Background: an enclosed machine needs a back cover that two fitters can take off for service. Heights are from the floor; x is from the middle, positive to the right as seen from the front.

- The posts' inner faces are 960 mm apart.
- Cross tubes lie behind the cover at heights 170 to 250, 528 to 608 and 2,048 to 2,108. Their rear faces are in one plane, 4 mm inside the posts' rear faces.
- Each tube has M5 threads at x = -400, 0 and 400, at heights 210, 568 and 2,078. The frame is welded, so threads may be off by half a millimetre.
- The roof's underside is at 2,108. The cover starts between 120 and 170.
- The machine's bed, a plate 950 mm wide, lies in the middle between the posts at heights 630 to 680. It ends 10 mm inside the posts' rear faces, and its corners are rounded to 20 mm.
- One air coupling and two signal sockets, all M20 bulkhead types, sit at x = 170, 230 and 290, height 330.
- Nothing may stand out past the posts except those fittings and screw heads.
- 20 a year.

One sheet covers the whole back: 954 mm wide over its folds and 944 above and below them, from height 160 to 2,107. That leaves 3 mm at each post beside the folds, 8 mm elsewhere, and 1 mm under the roof. At 2 mm thick it ends 2 mm inside the posts' rear faces.

Between the middle and upper tubes the sheet spans 1,440 mm with no support, and flat it would drum. So both long edges are folded inward by 22 mm. The folds run from 700 to 2,040 and stop short of the tubes. They start 20 mm above the bed, because beside it they would pass its corners with only 0.9 mm, which the bends and the welded frame can use up. That leaves the edges flat for only 92 mm above the middle tube.

Nine holes of 6.6 mm take the M5 screws, which gives 0.8 mm of play all round for the welded frame. Three more holes of 20.5 mm are for the bulkhead fittings. A hole of 20 mm would leave an M20 thread no play, and the powder coat takes about 0.15 mm off that, so the fittings wouldn't go in. At 20.5 mm they keep 0.35 mm of play after coating.

DC01 is cut on the laser and bent on the brake. The sheet is too large to tumble, so its edges are broken by 0.3 mm with a belt grinder, then it is powder coated. The program draws this only on the flat sheet's outline; the edges of the folds and holes must be broken too.

CAD program (OpenSCAD, mm):

```openscad
// Rear wall.

$fn = 96;
eps = 0.01;

clear_5 = 5.5;
clear_6 = 6.6;
loose_5 = clear_6;  // holes that go over a weldment's threads
width = 1200;
height = 2110;
sheet = 2;
bend_r = 2;
flange = 26;
edge_break = 0.3;  // on both faces of the flat sheet's outline; the edges of the folds and holes are drawn sharp
post_w = 120;
opening = width - 2 * post_w;
fit_gap = 3;
frame_top = height - sheet;
roof_rail = [50, 60];
rail_z = [210, 568];
roof_rail_z = frame_top - roof_rail[1] / 2;
skirt_z = 160;
high_flange_z = [700, 2040];  // starts above the machine's bed, whose top is at 680
rear_screw_x = [-400, 0, 400];
lead_d = 20.5;  // lets M20 threads through once the sheet is coated
air_inlet = [170, 330];  // x, z
line_sockets = [for (x = [60, 120]) air_inlet + [x, 0]];  // for the conveyors before and after the cell, to IPC-SMEMA-9851

half = opening / 2 - fit_gap;
bend = sheet + bend_r;  // from the outer faces to the bend's axis

// The flat sheet, with the edges of its outline chamfered on both faces.
module panel() {
    x = half - bend - 1;
    top = frame_top - 1;
    hull() {
        translate([-x, edge_break - sheet, skirt_z])
            cube([2 * x, sheet - 2 * edge_break, top - skirt_z]);
        translate([edge_break - x, -sheet, skirt_z + edge_break])
            cube([2 * (x - edge_break), sheet, top - skirt_z - 2 * edge_break]);
    }
}

// One side of the folded sheet, filled down to y = low.
module fold_outline(r, low) {
    x = half - bend;
    hull() {
        for (side = [-1, 1])
            translate([side * x, -bend])
                circle(r);
        translate([-x - r, low])
            square([2 * (x + r), -bend - low]);
    }
}

module flanges() {
    low = 4 - flange;
    translate([0, 0, high_flange_z[0]])
        linear_extrude(high_flange_z[1] - high_flange_z[0])
            difference() {
                fold_outline(bend_r + sheet, low);
                fold_outline(bend_r, low - 1);
            }
}

// A hole through the sheet at [x, z].
module drill(at, d) {
    translate([at[0], eps, at[1]])
        rotate([90, 0, 0])
            cylinder(d = d, h = sheet + 2 * eps);
}

difference() {
    union() {
        panel();
        flanges();
    }
    for (x = rear_screw_x, z = concat(rail_z, [roof_rail_z]))
        drill([x, z], loose_5);
    for (at = concat([air_inlet], line_sockets))
        drill(at, lead_d);
}
```
